- Closes the slim optical-drive opening in the front of a rack server when no drive is fitted, and still lets cooling air in.
- Datum: x = 0 mid-opening, y = 0 on the front panel's outer face (rearward positive), z = 0 on the drive cage's roof.
- Opening: 128.5 mm wide, from the roof up to the panel's top lip. The lip's underside is at z 11.7, from y 2.6 to 12.5.
- The roof, 1 mm sheet, has two slots at x ±20: 9 mm wide, y 18 to 22.
- Pushed in from the front by hand, without tools; taken out perhaps once, when a drive is added.
- Visible from the aisle. Flame-retardant, 35 °C inlet air.
- 50,000 a year.

Air holes, a clean face and a tool-free fixing in one piece point to a moulding, in black PC-ABS V0.

The front plate is 130 × 11.6 × 1.5 and laps the opening's sides by 0.75. Behind it a 128 wide sill locates it sideways, and a lip 9 deep lies under the panel's top lip, so the plate cannot tip upwards.

Two snap arms, 10 wide and 1.5 thick, run back over the roof. Their barbs drop into the slots with 0.5 of play. Each barb must rise 0.7 to pass the roof, over a free length of about 16: 1.5 × 1.5 × 0.7 / 16.2² = 0.6 % strain, low for PC-ABS. The barbs need one slide in the mould; everything else draws to the front.

Two rows of 5.3 × 2.4 slots, with a shorter one at each end, open about 430 mm² for air.

The model, in CadQuery:

```python
"""Optical blank. Here y = 0 lies 12.5 behind the front panel's outer face, and z = 0 is the blank's underside, 0.1 above the roof."""

import cadquery as cq

FRONT = -12.5
T = 1.0
DRAFT = 0.6
SIDES = (-1, 1)
VENT = (5.3, 2.4)
VENT_PITCH = (6.65, 3.6)
OPTICAL_W = 130
OPTICAL_CLIP = 40
OPTICAL_BAY = 128.5  # takes a slim drive to SFF-8552, 128 wide


def drafted(x, z, w, h, depth):
    """A block centred on x and z, which narrows as it leaves the front plane."""
    return cq.Workplane("ZX", origin=(x, FRONT, z)).rect(h, w).extrude(depth, taper=DRAFT)


def vents(w, h, r, pitch, count):
    """Cutters for two rows of windows, to a depth on both sides of the front plane."""
    window = cq.Workplane("XY").box(w, h, 4 * T).edges("|Z").fillet(r)
    return (
        cq.Workplane("XZ", origin=(0, FRONT, 6.25))
        .rarray(pitch, 3.5, count, 2)
        .eachpoint(lambda loc: window.val().moved(loc), useLocalCoordinates=True)
    )


h = 11.6
blank = (
    cq.Workplane("XY", origin=(0, FRONT - 1.5, 0))
    .box(OPTICAL_W, 1.5, h, centered=(True, False, False))
    .union(
        cq.Workplane("XY", origin=(0, FRONT, 0))
        .box(OPTICAL_BAY - 0.5, 2.3, 1.4, centered=(True, False, False))
    )
    .union(drafted(0, h - 0.75, OPTICAL_BAY - 0.5, 1.5, 9))  # lies under the panel's lip
)

for s in SIDES:  # snap arms with barbs in the cage's roof
    x = s * OPTICAL_CLIP / 2
    below = cq.Workplane("XY", origin=(x, FRONT, -2)).box(12, 10 - FRONT, 2, centered=(True, False, False))
    barb = (
        cq.Workplane("YZ", origin=(x - 4, 0, 0))
        .polyline([(6, 0), (6, -0.8), (6.5, -0.8), (8.5, 0)])
        .close()
        .extrude(8)
    )
    blank = blank.union(drafted(x, 0, 10, 3, 21).cut(below)).union(barb)

blank = blank.cut(vents(*VENT, 0.7, VENT_PITCH[0], 16))
blank = blank.cut(vents(3.6, VENT[1], 0.7, 111.4, 2))

result = blank
```
